This part lets the left leg of a small humanoid turn about the thigh's own axis: it seats a ball bearing and holds the servo beneath it. From the joint's axis at the underside of the hip link, z up and x outward, the bearing (30 x 37 x 4 mm) spans z = -8.3 to -4.3, and a lid with four screws at (±17.8, ±13.5) clamps its outer ring from above. The servo's horn face is at z = -6 and its ears' underside at -23; its case, 40.4 x 20, reaches from x = -10.1 to 30.3. No weight or tilt may reach the servo's shaft. A hub flange 32.2 mm wide turns down to z = -9.9. The thigh's shell grips the part between faces at x = -22 and 40, with screws at (y, z) = (-27, -11) and (14, -25.5) on each, and carries it at z = -31 on a ledge 1.5 mm wide along each face. A 9.5 mm cable loom passes down at (44, 23). On one leg the joint takes 23 N and 1.8 N m of tilt; the servo stalls at 2 N m. Yearly need: five.

The tilt of 1.8 N m must go from the bearing to the shell without touching the servo. I print the frame upright in PETG, so that the servo's pocket needs no support. The rails' front ends, the deck and the loom's eye hang free, up to 18 mm above the bed, and do need it.

Two side rails, 8 mm wide, take the shell's screws. A deck, 5.7 mm thick outside the ring's seat, joins them in front of and behind the slot through which the servo drops in. The ring sits 1 mm deep in the frame and the lid holds the rest, so the lid's screws can clamp it. Across 37 mm the tilt becomes a couple of about 49 N. Below the ring a 34.8 mm bore leaves the hub's flange 0.7 mm of room underneath.

The servo floats. Its pocket has about 0.5 mm of play round the case, and the face under the ears lies 0.7 mm low, for sleeves on the ear screws that take torque only. The pocket's long walls are 1.75 mm thick. They carry none of the servo's weight, but they are the deck's ribs, 18 mm high: 60 N, the couple's 49 N and half of the 23 N, in the middle of the 46 mm between the rails bends one at about 7 MPa, and PETG yields near 45. An eye at the outer rear corner guides the loom.

CAD program (FreeCAD, mm):

```python
"""Thigh frame left."""

import FreeCAD as App
import Part
from FreeCAD import Vector

X, Y, Z = Vector(1, 0, 0), Vector(0, 1, 0), Vector(0, 0, 1)
SIDES = (1, -1)
PLAY = 0.25  # a side, where pieces run or slide
FLOAT = 0.7  # along an axis, wherever a stack holds a servo's height and two printed sizes
LEAD_IN = 0.4
WALL = 2
SCREWS = {  # length, pilot
    "Ear screw": (9.5, 1.75),
    "Cover screw": (9.5, 1.75),
    "Thigh screw": (9.5, 2.3),
    "Cap screw 10": (10, 2.4),
}
YAW_BEARING_OUTSIDE, YAW_BEARING_WIDTH = 37, 4
RING_LAND = 1.1
STANDARD = {"length": 40.4, "width": 20, "short": 10.1, "down": 26.7, "ears": 54.5, "pitch": 49.5, "across": 10, "ear_t": 2.5, "horn": 17}  # standard-size hobby servo, without rubber grommets in its ears
SEAT = STANDARD["width"] / 2 + PLAY
LEAD_WAY = 5
LEAD_ROOM = 5.5
FLOAT_PLAY = 0.5
HUB_HORN_Z, HUB_T = -6, 1.6  # the yaw horn's face, and the hub's web and flange
YAW_RING_Z = (-4.3 - YAW_BEARING_WIDTH, -4.3)
HIP_YAW_SERVO = App.Placement(Z * (HUB_HORN_Z - STANDARD["horn"]), App.Rotation(Z, 180))
THIGH_W = (-25, 43)
THIGH_FRONT = -39
THIGH_T = 3
FRAME_FLOOR, FRAME_DECK, FRAME_TOP, FRAME_REAR, FRAME_RAIL = -31, -13, YAW_RING_Z[0] + 1, 17.5, (8, -15.5)
THIGH_LID_TOP = -3
YAW_BOSS_D = YAW_BEARING_OUTSIDE + 2 * WALL
LOOM_EYE, LOOM_EYE_D = (44, 23), 12
THIGH_SCREW_AT = [(-27, -11), (14, -25.5)]
THIGH_LID_SCREW_AT = [(s * 17.8, t * 13.5) for s in SIDES for t in SIDES]


def block(x, y, z):
    """A box between the given pairs of x, y and z."""
    return Part.makeBox(*(abs(b - a) for a, b in (x, y, z)), Vector(min(x), min(y), min(z)))


def across(span, side):
    """The span as given (1) or mirrored about zero (-1)."""
    return tuple(side * v for v in span)


def prism(points, way):
    """An outline extruded along a vector."""
    return Part.Face(Part.makePolygon(points + points[:1])).extrude(way)


def pin(start, way, d, length):
    """A cylinder from start."""
    return Part.makeCylinder(d / 2, length, start, way)


def pilot(name, start, way, grip):
    """The hole in which a screw cuts its thread."""
    length, d = SCREWS[name]
    return pin(start, way, d, length - grip + 0.8)


def rectangle(middle, length, width, z):
    x, y = length / 2, width / 2
    points = [Vector(middle + a * x, b * y, z) for a, b in ((-1, -1), (1, -1), (1, 1), (-1, 1))]
    return Part.makePolygon(points + points[:1])


def floating_seat(place, headroom):
    """A pocket for a servo's case with a lead-in, the pilots of its ear screws, a groove for its lead, and room for its ears."""
    servo = STANDARD
    middle = servo["short"] - servo["length"] / 2
    length, width = servo["length"] + 2 * FLOAT_PLAY + 0.1, servo["width"] + 2 * FLOAT_PLAY
    floor = -servo["down"] - (FLOAT_PLAY - FLOAT)
    pocket = block((middle - length / 2, middle + length / 2), (-width / 2, width / 2), (floor, 0))
    mouth = Part.makeLoft([
        rectangle(middle, length + 2 * LEAD_IN, width - 0.1, 0),
        rectangle(middle, length, width - 0.1 - 2 * LEAD_IN, -LEAD_IN),
    ], True, True)
    groove = block((servo["short"], servo["short"] + LEAD_ROOM), (-LEAD_WAY / 2, LEAD_WAY / 2), (floor, 0))
    ears = block((middle - servo["ears"] / 2 - 0.6, middle + servo["ears"] / 2 + 0.6), (-width / 2, width / 2), (0, headroom))
    holes = [
        pilot("Ear screw", Vector(middle + end * servo["pitch"] / 2, side * servo["across"] / 2, 0), -Z, servo["ear_t"])
        for end in SIDES for side in SIDES
    ]
    # the face under a floating servo's ears
    lowered = place * App.Placement(Z * -FLOAT, App.Rotation())
    return [s.transformed(lowered.toMatrix()) for s in [pocket, mouth, groove, ears] + holes]


FRAME_W, FRAME_FRONT = (THIGH_W[0] + THIGH_T, THIGH_W[1] - THIGH_T), THIGH_FRONT + THIGH_T


def make_thigh_frame_left():
    """Holds the hip yaw bearing, and guides the floating servo under it, between the cheeks of the thigh's shell."""
    (inner, outer), (rail, rail_floor), wall = FRAME_W, FRAME_RAIL, SEAT + WALL
    deck_t = FRAME_TOP - FRAME_DECK

    relief = [(inner, FRAME_FRONT + 5), (inner + LEAD_IN, FRAME_FRONT), (outer - LEAD_IN, FRAME_FRONT), (outer, FRAME_FRONT + 5)]  # clear of the shell's stiff corners; behind them its cheeks spring
    outline = [*relief, (outer, FRAME_REAR), (inner, FRAME_REAR)]
    frame = prism([Vector(x, y, FRAME_FLOOR) for x, y in outline], Z * (FRAME_TOP - FRAME_FLOOR))
    frame = frame.makeChamfer(LEAD_IN, [e for e in frame.Edges if e.BoundBox.ZMax < FRAME_FLOOR + 0.01])

    frame = frame.cut(block((inner + rail, outer - rail), (FRAME_FRONT, -FRAME_REAR), (FRAME_FLOOR, FRAME_TOP)))  # only a rail each side, and a deck under the bearing
    slope = [(FRAME_FRONT, FRAME_FLOOR), (-wall, FRAME_FLOOR), (-wall - 8, rail_floor), (FRAME_FRONT, rail_floor)]
    frame = frame.cut(prism([Vector(inner, y, z) for y, z in slope], X * (outer - inner)))
    for side in SIDES:
        frame = frame.cut(block((inner + rail, outer - rail), across((wall, FRAME_REAR), side), (FRAME_FLOOR, FRAME_DECK)))

    frame = frame.fuse(pin(Z * FRAME_DECK, Z, YAW_BOSS_D, deck_t)).removeSplitter()
    for x, y in THIGH_LID_SCREW_AT:
        frame = frame.fuse(pin(Vector(x, y, FRAME_TOP), -Z, 5.5, SCREWS["Cover screw"][0])).removeSplitter()

    arm = [(outer - 12, FRAME_REAR), (outer, FRAME_REAR), LOOM_EYE, (LOOM_EYE[0] - 8, LOOM_EYE[1] + 1)]
    eye = Vector(*LOOM_EYE, FRAME_DECK)
    loom = prism([Vector(x, y, FRAME_DECK) for x, y in arm], Z * deck_t)
    loom = loom.fuse(pin(eye, Z, LOOM_EYE_D + 2 * WALL, deck_t)).removeSplitter()
    frame = frame.fuse(loom).removeSplitter()
    frame = frame.cut(pin(eye, Z, LOOM_EYE_D, deck_t))

    for tool in floating_seat(HIP_YAW_SERVO, headroom=STANDARD["horn"]):
        frame = frame.cut(tool)

    top, ring_depth = Z * FRAME_TOP, FRAME_TOP - YAW_RING_Z[0]
    frame = frame.cut(pin(top, -Z, YAW_BEARING_OUTSIDE, ring_depth))
    frame = frame.cut(Part.makeCone(YAW_BEARING_OUTSIDE / 2 + LEAD_IN, YAW_BEARING_OUTSIDE / 2, LEAD_IN, top, -Z))
    frame = frame.cut(pin(top, -Z, YAW_BEARING_OUTSIDE - 2 * RING_LAND, ring_depth + HUB_T + FLOAT))

    for name, x, way in zip(("Cap screw 10", "Thigh screw"), FRAME_W, (X, -X)):
        for y, z in THIGH_SCREW_AT:
            frame = frame.cut(pilot(name, Vector(x, y, z), way, THIGH_T))
    for x, y in THIGH_LID_SCREW_AT:
        frame = frame.cut(pilot("Cover screw", Vector(x, y, FRAME_TOP), -Z, THIGH_LID_TOP - 2 - FRAME_TOP))
    return frame.removeSplitter()


result = make_thigh_frame_left()
Part.show(result)
```
